- Closes an electronics box on an outdoor machine; taken off for service.
- Datum: centre of the box's rim, x along the machine, y across, z up.
- The box measures 118 mm in x and 190 mm in y. Flanges 17 mm wide run along its two y sides. Its two x ends are bare sheet edges.
- M4 threads in the flanges at x ±40, y ±105.
- Between box and lid: a foam gasket, 120 x 224 mm and 7 mm thick, to be squeezed to 5 mm. Spacers at the screws set this.
- Free space, from the datum: 79 mm ahead, 86 mm behind, 35 mm up. With the deck down, the lift cylinder slants over the middle of the lid's front edge and leaves only 17 mm up there.
- Mud and rain come from all sides, but no pressure washer.
- One per machine, 150 a year.

Foam on a bare sheet edge is the weak place of this joint, so the lid has to be stiff there and keep spray off it. I fold a skirt down along each x end. The skirts are 14 mm high overall and reach about 7 mm below the rim once the gasket is squeezed. They also stiffen the lid across the ends, where there are no screws.

Inside the skirts the lid is 122 mm wide. That clears the 118 mm box by 2 mm on each side and the gasket by 1 mm. Across the machine it is 224 mm, flush with the flanges, and left flat, since the flanges back the gasket there.

DC01 of 1.52 mm is laser-cut with four 4.5 mm holes, given its two folds, and powder coated.

CAD program (FreeCAD, mm):

```python
"""Box lid. The origin is the middle of its underside, 5 mm above the box's rim."""

import FreeCAD as App
import Part
from FreeCAD import Vector

SIDES = (-1, 1)  # right, left
T_BOX = 1.52
CLEAR = {3: 3.4, 4: 4.5, 5: 5.5, 6: 6.6, 8: 9, 10: 11}
BOX = (118, 190, 72)
BOX_FLANGE = 17
LID_PLACES = [(a * 40, b * 105) for a in SIDES for b in SIDES]
LID_SKIRT = 14


def rounded_block(x, top, radius):
    """Block as long as the lid, from -x to x and from the skirt's rim to top, with its long top edges rounded."""
    rim = T_BOX - LID_SKIRT
    block = Part.makeBox(2 * x, LID[1], top - rim, Vector(-x, -LID[1] / 2, rim))
    edges = [e for e in block.Edges
             if abs(e.CenterOfMass.z - top) < 1e-6 and abs(e.CenterOfMass.y) < 1e-6]
    return block.makeFillet(radius, edges)


LID = (BOX[0] + 4 + 2 * T_BOX, BOX[1] + 2 * BOX_FLANGE)

x = LID[0] / 2
lid = rounded_block(x, T_BOX, 2 * T_BOX).cut(rounded_block(x - T_BOX, 0, T_BOX))
holes = [Part.makeCylinder(CLEAR[4] / 2, 3 * T_BOX, Vector(u, v, -T_BOX)) for u, v in LID_PLACES]
lid = lid.cut(holes)

result = lid
Part.show(result)
```
